The lifting shaft of a robot must not fall through its nuts. Near its upper end it needs a stop that lands on a buffer at the bottom of the stroke.

- Shaft: Ø20 mm, grooved along its length. A snap ring of 2 mm wire sits half sunk in it, Ø22 mm outside, centred 3 mm below the shaft's end.
- Buffer: a bonded ring, Ø38 mm outside, Ø21 mm inside, 4 mm thick, under the stop. Its lower face must lie 11 mm below the snap ring's centre.
- It lands 7.5 mm deep in a turning recess of Ø42 mm.
- Load: 510 N from the drive plus 77 N of weight, about 590 N. This must not depend on friction, and the snap ring must not be able to spring out.
- It is fitted and removed from the side and above with hand tools.
- 800 a year.

A clamp alone would hold 590 N only by friction on a grooved shaft. Here the snap ring carries the load and the clamp merely keeps the collar in place.

The collar's top has a recess, Ø22.2 mm and 2 mm deep, that closes round the ring. The shaft hangs on the ring, the ring on the recess's floor. With 0.1 mm of room all round, the ring can't open out of its groove. To fit it, the collar is slid down, the ring sprung in, and the collar pushed up over it.

The buffer's place sets the height at 8 mm. The outside is Ø40 mm, which enters the Ø42 mm recess and covers the whole buffer. One M3 screw across a 1.5 mm slit draws the ring shut; its head lies in a pocket within the Ø40 mm.

It is turned from 303 stainless, then slit and milled. The steel needs no coating in the bore.

The model, in CadQuery:

```python
"""Top collar. Bears against the snap ring, so that shaft and load don't hang on its clamp."""

import cadquery as cq

CLEAR = {3: 3.4, 4: 4.5, 5: 5.5, 6: 6.6, 8: 9}
LEAD_IN = 0.5
SHAFT_D = 20
COLLAR_D = 40
COLLAR_SLIT = 1.5
COLLAR_SCREW_X = 14.5
COLLAR_SEAT = 5
TOP_COLLAR_H = 8
SNAP_WIRE = 2
SNAP_RECESS = 22.2

height = TOP_COLLAR_H
screw = 3
recess = SNAP_RECESS

collar = (
    cq.Workplane("XY")
    .circle(COLLAR_D / 2)
    .circle(SHAFT_D / 2)
    .extrude(height)
    .edges("%CIRCLE")
    .chamfer(LEAD_IN)
)
snap_seat = cq.Workplane("XY", origin=(0, 0, height)).circle(recess / 2).extrude(-SNAP_WIRE)
slit = cq.Workplane("XY").box(COLLAR_D, COLLAR_SLIT, height, centered=(False, True, False))

far, hole = COLLAR_D / 2, CLEAR[screw] / 2
head_seat = (
    cq.Workplane("XZ", origin=(0, -COLLAR_SEAT, 0))
    .center(COLLAR_SCREW_X + 5, height / 2)
    .slot2D(10 + 2 * screw, 2 * screw)
    .extrude(far)
)
screw_axis = cq.Workplane("XZ", origin=(COLLAR_SCREW_X, 0, height / 2))
clearance = screw_axis.circle(hole).extrude(far)
thread = screw_axis.circle(screw / 2).extrude(-far)

result = collar.cut(snap_seat).cut(slit).cut(head_seat).cut(clearance).cut(thread)
```
